A thin plastic wing skin needs continuous support between its ribs. Each wing panel has two lengths of this filler, one each side of a servo bay; that makes forty a year. Datum: underside at the trailing edge; x forward, z up, in mm.

- Length available: 397 between neighbouring ribs, with adhesive at the ends.
- Outside: bonds to a 0.5 mm skin, 240 chord and 32 high, flat below.
- Rear: meets a spar whose front face is at x 58.5.
- A 20 mm carbon tube passes through at x 170, z 16 and is bonded.
- Wing cables pass freely through a 12 mm circle at x 142, z 16.
- Load: air pressure and handling; the tube carries wing bending.
- Every gram counts in flight.

The filler has to stop the skin from denting and tie it to the tube, but a solid block would waste mass. Its section is constant, so I cut it from a foam block by hot wire and saw it to 396.5 mm. The bore and the three cells are closed all round, so for each of them I first pierce the block from end to end and thread the wire through. One section then serves all four places.

The foam forms a 3 mm lining under the skin, with 0.1 mm for adhesive. A block 26 mm wide surrounds the tube and reaches both skins, leaving 2.9 mm of foam at each side of the bore. That bore is 20.2 mm for the bonded tube.

A second web, 3 mm wide at x 112, holds the two skins apart where the section is broad. Between it and the tube lies an open cell about 43 mm wide, which takes the cables without a separate duct. The remaining cells are left empty.

CAD program (CadQuery, mm):

```python
"""Panel core."""

import math
import cadquery as cq

BOND = 0.1  # glue line
WING_SECTION = [(197, 160, 13), (1, 7, 115), (1, 26, 30), (1, 100, 20), (1, 320, 14)]
WING_SKIN = 0.5
CORE_WALL = 3
CORE_L = 396.5
SPAR_AT = (170, 16)
SPAR_D = 20
AILERON_CHORD = 55
HINGE_GAP = 1
REAR_SPAR_T = 3
WING_AFT = AILERON_CHORD + HINGE_GAP / 2
WING_SERVO_AT = (112, 8)


def rad(angle):
    return math.radians(angle)


def polar(r, angle):
    return r * math.cos(rad(angle)), r * math.sin(rad(angle))


def section(steps, inset, aft):
    """An aerofoil's outline, inset from its outside and cut square at aft."""
    x, y, heading = 0, inset, 0
    outline = cq.Workplane("XZ", origin=(0, CORE_L / 2, 0)).moveTo(aft, inset)
    for flat, radius, angle in steps:
        dx, dy = polar(flat, heading)
        x, y = x + dx, y + dy
        outline = outline.lineTo(x, y)
        dx, dy = polar(radius - inset, heading + 90)
        centre = x + dx, y + dy
        middle, after = (
            (centre[0] + px, centre[1] + py)
            for px, py in (polar(radius - inset, heading - 90 + angle * f) for f in (0.5, 1))
        )
        outline = outline.threePointArc(middle, after)
        (x, y), heading = after, heading + angle
    return outline.lineTo(aft, y + (aft - x) * math.tan(rad(heading))).close()


WING_INSIDE = WING_SKIN + BOND
SPAR_FRONT = WING_AFT + REAR_SPAR_T + BOND


def core_prism(aft, tube):
    """Foam that lines the skin, with a web round the spar and another behind the cable way."""
    cells = (
        section(WING_SECTION, WING_INSIDE + CORE_WALL, max(aft + CORE_WALL, 45))
        .extrude(CORE_L)
        .cut(cq.Workplane().box(tube + 2 * CORE_WALL, CORE_L, 100).translate((SPAR_AT[0], 0, 0)))
        .cut(cq.Workplane().box(CORE_WALL, CORE_L, 100).translate((WING_SERVO_AT[0], 0, 0)))
    )
    spar = (
        cq.Workplane("XZ", origin=(0, CORE_L / 2, 0))
        .moveTo(*SPAR_AT)
        .circle(tube / 2 + BOND)
        .extrude(CORE_L)
    )
    return section(WING_SECTION, WING_INSIDE, aft).extrude(CORE_L).cut(cells).cut(spar)


result = core_prism(SPAR_FRONT, SPAR_D)
```
